Four 12 V batteries come out of a module's front together in this carrier. Datum: middle of the module's front, case underside; x right, y back, z up, mm.
- Batteries 94 x 151 x 65 high, 2.65 kg, in two rows of two along y. Tabs face left; each row needs an 18 wiring channel there. The module may stand right side down.
- It slides on a floor at z 1.2, between ribs at x ±115.2, through an opening x ±118.8. It seats on a frame at y 38.5, held by captive M4 screws (7.9 holes) at (±128.5, z 62). A stop stands at y 345.6.
- A lid rests at z 70, with M3 at (±98, y 30 and 351.4), and shares in holding the rows.
- Front: connector M3 studs (86 and 105, z 37), M4 earth stud (−92, z 20), two 12 mm grommets. The panel begins at y 1.2.
- 13 kg loaded; 3 g shocks.
- 1,000 a year.

It slides on steel and must be earthed, so I use 1.2 mm galvanised sheet without paint, which would only be scraped off. Inside it measures 227.2 x 304.4 mm: two rows with 0.8 mm of play and two channels.

The channels must stay open when the module stands on its side and the upper row hangs over one. Twelve lips lanced out of the floor, 28 mm long and 7.5 mm high, hold the batteries' lower edges without adding a piece.

At 3 g the tray pulls with 383 N. The ears for its screws are therefore folded out of the side walls, so the load runs straight along them. They are 30 mm high.

Front and rear rims carry the lid on tapped collars. In the middle the front rim runs on to y 4 and turns down into a hemmed lip, 144 mm wide, for the fingers. The blank is turret punched; hem, lips and ears are folded before the walls.

The model, in FreeCAD:

```python
"""Tray. Fingers hook behind the hemmed rim of its front lip. Its ears are folded out of the side walls, which take the batteries' thrust."""

import FreeCAD as App
import Part
from FreeCAD import Vector

T = 1.2
MID, BEND, ROUND = T / 2, 2 * T, 4  # middle of the sheet, outside radius of a bend, punched corners
COLLAR = 1.1  # tapped: with the sheet 2.3 of thread
FRAME_Y = 38.5
FLANGE = 13
FRAME_EARTH_Z = 20
DIMPLE_H = 2.4
HOUSING_HOLES = (22, 41)
BATTERY = (94, 151, 65)
CHANNEL, PLAY, LINER_T = 18, 0.8, 0.5  # batteries vary by 1
ROW = BATTERY[0] + 2 * PLAY  # each row has its channel on its left, which is the top of the tower
PAD = (20, 100, 6)
PAD_SQUEEZE = 2
TRAY_X, TRAY_L = CHANNEL + ROW + T, 2 * BATTERY[1] + 3 * PLAY
TRAY_Y, TRAY_END = FRAME_Y + TRAY_L / 2, FRAME_Y + TRAY_L + T
BATTERY_Z = 2 * T + LINER_T + BATTERY[2] / 2
LID_Z = BATTERY_Z + BATTERY[2] / 2 + PAD[2] - PAD_SQUEEZE + LINER_T
TRAY_Z = LID_Z - DIMPLE_H
LID_SCREW_X = 98
LID_SCREW_Y = TRAY_L / 2 + 8.5
DIVIDER_L = 28
FLOOR_LIP = 7.5
DIVIDER_Y = (-42, 10)
LIP_X, LIP_Y, LIP_DOWN, HEM = 72, 4, 18, 5  # the lip ends short of the connector
TRAY_SCREW_X = 128.5
TRAY_SCREW_Z = 62
TRAY_EAR = (9, 30)
FERRULE_D = 7.9
PLUG_X = 127
PLUG_Z = 37
TAB_X = -92
GROMMET_D = 12
BOTH = (-1, 1)
TRAY_SCREWS = [(s * TRAY_SCREW_X, TRAY_SCREW_Z) for s in BOTH]
LID_SCREWS = [(s * LID_SCREW_X, TRAY_Y + e * LID_SCREW_Y) for e in BOTH for s in BOTH]
PLUG_STUDS = [(PLUG_X - x, PLUG_Z) for x in HOUSING_HOLES]
TAB_STUD = (TAB_X, FRAME_EARTH_Z)
FACES, MIDDLES = (PLAY - ROW, CHANNEL + PLAY), [e * (BATTERY[1] + PLAY) / 2 for e in BOTH]  # a row is a string
DIVIDERS = [(x, s, middle + y) for x, s in ((-ROW, 1), (0, -1), (CHANNEL, 1)) for middle in MIDDLES for y in DIVIDER_Y]  # s: the side of the battery
TRAY_GROMMETS = [(x - PLAY - CHANNEL / 2, BATTERY_Z) for x in FACES]

XY = App.Rotation()
YZ = App.Rotation(Vector(1, 1, 1), 120)
ZX = App.Rotation(Vector(1, 1, 1), 240)


def line(a, b):
    return Part.LineSegment(a, b).toShape()


def strip(plane, middle, span):
    """Sheet with square bends: its middle line is drawn in the plane, and it runs over span along the normal."""
    points = [Vector(u, v, span[0]) for u, v in middle]
    setback = T + MID
    edges = []
    # up the left side of the middle line, and back down the other
    for path in (points, points[::-1]):
        ways = [(q - p).normalize() for p, q in zip(path, path[1:])]
        sides = [Vector(-w.y, w.x, 0) * MID for w in ways]
        start, end = path[0] + sides[0], path[-1] + sides[-1]
        for i, corner in enumerate(path[1:-1]):
            a = corner - ways[i] * setback + sides[i]
            b = corner + ways[i + 1] * setback + sides[i + 1]
            centre = corner + (ways[i + 1] - ways[i]) * setback
            halfway = centre + (corner - centre).normalize() * (a - centre).Length
            edges += [line(start, a), Part.Arc(a, halfway, b).toShape()]
            start = b
        edges += [line(start, end), line(end, path[-1] - sides[-1])]
    sheet = Part.Face(Part.Wire(edges)).extrude(Vector(0, 0, span[1] - span[0]))
    sheet.Placement = App.Placement(Vector(), plane)
    return sheet


def block(x, y, z):
    return Part.makeBox(abs(x[1] - x[0]), abs(y[1] - y[0]), abs(z[1] - z[0]), Vector(min(x), min(y), min(z)))


x, low, top, lip, front, rear = TRAY_X - MID, T + MID, TRAY_Z - MID, LIP_Y + MID, FRAME_Y - MID, TRAY_END - MID
edge, hem = FRAME_Y - T - FLANGE, TRAY_Z - LIP_DOWN + BEND
hem_y = LIP_Y + BEND

tray = strip(YZ, [(edge, top), (front, top), (front, low), (rear, low), (rear, top), (TRAY_END + FLANGE, top)], (0, TRAY_X - BEND))
tray = tray.fuse(strip(YZ, [(lip, hem), (lip, top), (edge, top)], (0, LIP_X)))
outer = [Vector(0, hem_y - BEND, hem), Vector(0, hem_y, hem - BEND), Vector(0, hem_y + BEND, hem)]
inner = [Vector(0, hem_y + T, hem), Vector(0, hem_y, hem - T), Vector(0, hem_y - T, hem)]
rim = [Vector(0, hem_y + BEND, hem + HEM), Vector(0, hem_y + T, hem + HEM)]
section = Part.Wire([
    Part.Arc(*outer).toShape(),
    line(outer[2], rim[0]),
    line(rim[0], rim[1]),
    line(rim[1], inner[0]),
    Part.Arc(*inner).toShape(),
    line(inner[2], outer[0]),
])
tray = tray.fuse(Part.Face(section).extrude(Vector(LIP_X, 0, 0)))
tray = tray.fuse(strip(ZX, [(low, 0), (low, x), (TRAY_Z, x)], (FRAME_Y + BEND, TRAY_END - BEND)))
tray = tray.fuse(block((TRAY_X - T, TRAY_X), (TRAY_END - BEND, TRAY_END), (T + BEND, TRAY_Z)))  # the rear wall props the side walls
tray = tray.fuse(block((TRAY_X - BEND, TRAY_X - T - 0.4), (TRAY_END - T, TRAY_END), (T + BEND, TRAY_Z - BEND)))
tip = TRAY_SCREW_X + TRAY_EAR[0]
ear = strip(XY, [(x, TRAY_Y), (x, front), (tip, front)], (TRAY_Z - TRAY_EAR[1], TRAY_Z))
corners = [e for e in ear.Edges if e.CenterOfMass.x > tip - 0.01 and e.Length < BEND]
tray = tray.fuse(ear.makeFillet(ROUND, corners))
tray = tray.fuse(tray.mirror(Vector(0, 0, 0), Vector(1, 0, 0))).removeSplitter()

# Lips, lanced out of the sheet, which keep the batteries out of the two channels.
for face, s, y in DIVIDERS:
    span = (TRAY_Y + y - DIVIDER_L / 2, TRAY_Y + y + DIVIDER_L / 2)
    tray = tray.cut(block((face, face + s * FLOOR_LIP), span, (T, 2 * T)))
    tray = tray.fuse(block((face, face - s * T), span, (2 * T, 2 * T + FLOOR_LIP)))

for x, y in LID_SCREWS:
    tray = tray.fuse(Part.makeCylinder((3 + T) / 2, COLLAR, Vector(x, y, TRAY_Z - T - COLLAR)))
    tray = tray.cut(Part.makeCylinder(3 / 2, 4 * T, Vector(x, y, TRAY_Z - 4 * T)))

for points, diameter in (
    (TRAY_SCREWS, FERRULE_D),
    (TRAY_GROMMETS, GROMMET_D),
    (PLUG_STUDS, 3),
    ([TAB_STUD], 4),
):
    for x, z in points:
        tray = tray.cut(Part.makeCylinder(diameter / 2, 2 * T, Vector(x, FRAME_Y - T, z), Vector(0, 1, 0)))

result = tray.removeSplitter()
Part.show(result)
```
